Two small servos lie across a robot's forearm, each going in through a side window and driving a belt toward the wrist; each needs a mount that bridges the window and lets the belt be tightened by about 3 mm along the arm. From the motor's axis, with x toward the wrist, the forearm has M3 threads 7 deep at (30, 12), (30, −12) and (−31, 15), the motor is 40 mm square with a 30 × 2.5 pilot and two M3 screws at (16.3, 16.3) and (−16.3, −16.3), and its plugs are reached at x below −21 for y from −20 to 9. A cover's boss 12 mm across stands at (45, 23), the belt pulls 54 N at peak, and 1,600 mounts are needed a year.

All the interfaces lie in one plane, so a flat plate does the job: laser cut from 3 mm S235, tapped in a jig and zinc plated. Steel is chosen for the motor's threads, since an M3 gets six full turns in 3 mm and is used again whenever a motor is changed.

The plate is 75 × 41 mm. Three slots, 3.4 wide with 3 mm of travel, lie along x and tension the belt by shifting plate and motor together. A 30.3 mm hole lets the motor's pilot through.

One corner is cut away 17 mm along and 30 mm across, which lays the motor's sockets open while 3.2 mm of steel remains beside the nearer motor thread. The corner toward the cover's boss is scooped out to a 9 mm radius.

CAD program (FreeCAD, mm):

```python
"""Wrist motor plate."""

import FreeCAD as App
import Part
from FreeCAD import Vector
import math

CENTRE = [(0, 0)]


def polar(r, angle):
    return r * math.cos(math.radians(angle)), r * math.sin(math.radians(angle))


def ring(pcd, count, start=0):
    return [polar(pcd / 2, start + 360 * k / count) for k in range(count)]


CLEAR = {3: 3.4, 4: 4.5, 5: 5.5, 6: 6.6, 8: 9, 10: 11}
SMALL = {"pilot": 30, "pcd": 46, "screws": 2, "m": 3}
TENSION = 3
PLATE_T = 3
PLATE_X = (-38, 37)
PLATE_W = 41
PLATE_SLOTS, PLATE_NOTCH = [(30, 12), (30, -12), (-31, 15)], (17, 30)  # the notch lays the motor's sockets open


def motor_spots(motor):
    return ring(motor["pcd"], motor["screws"], 45)


def pierce(spots, d):
    return [Part.makeCylinder(d / 2, PLATE_T, Vector(x, y, 0)) for x, y in spots]


def rounded_box(x, y, length, width, r):
    """A plate-thick box centred on x, y, with its upright edges rounded."""
    box = Part.makeBox(length, width, PLATE_T, Vector(x - length / 2, y - width / 2, 0))
    upright = [e for e in box.Edges if e.BoundBox.ZLength > PLATE_T / 2]
    return box.makeFillet(r, upright)


def slot(x, y, length, d):
    """A plate-thick slot along x; length is between the centres of its ends."""
    x0, x1, r = x - length / 2, x + length / 2, d / 2
    a, b = Vector(x0, y - r, 0), Vector(x1, y - r, 0)
    c, e = Vector(x1, y + r, 0), Vector(x0, y + r, 0)
    wire = Part.Wire([
        Part.LineSegment(a, b).toShape(),
        Part.Arc(b, Vector(x1 + r, y, 0), c).toShape(),
        Part.LineSegment(c, e).toShape(),
        Part.Arc(e, Vector(x0 - r, y, 0), a).toShape(),
    ])
    return Part.Face(wire).extrude(Vector(0, 0, PLATE_T))


part = rounded_box(sum(PLATE_X) / 2, 0, PLATE_X[1] - PLATE_X[0], PLATE_W, 4)
part = part.cut(rounded_box(PLATE_X[0], -PLATE_W / 2, 2 * PLATE_NOTCH[0], 2 * PLATE_NOTCH[1], 4))
cuts = pierce([(PLATE_X[1] + 3, PLATE_W / 2 + 3)], 18)  # clears a boss of the cover
cuts += [slot(x, y, TENSION, CLEAR[3]) for x, y in PLATE_SLOTS]
cuts += pierce(CENTRE, SMALL["pilot"] + 0.3)
cuts += pierce(motor_spots(SMALL), SMALL["m"])  # tapped
for tool in cuts:
    part = part.cut(tool)

result = part.removeSplitter()
Part.show(result)
```
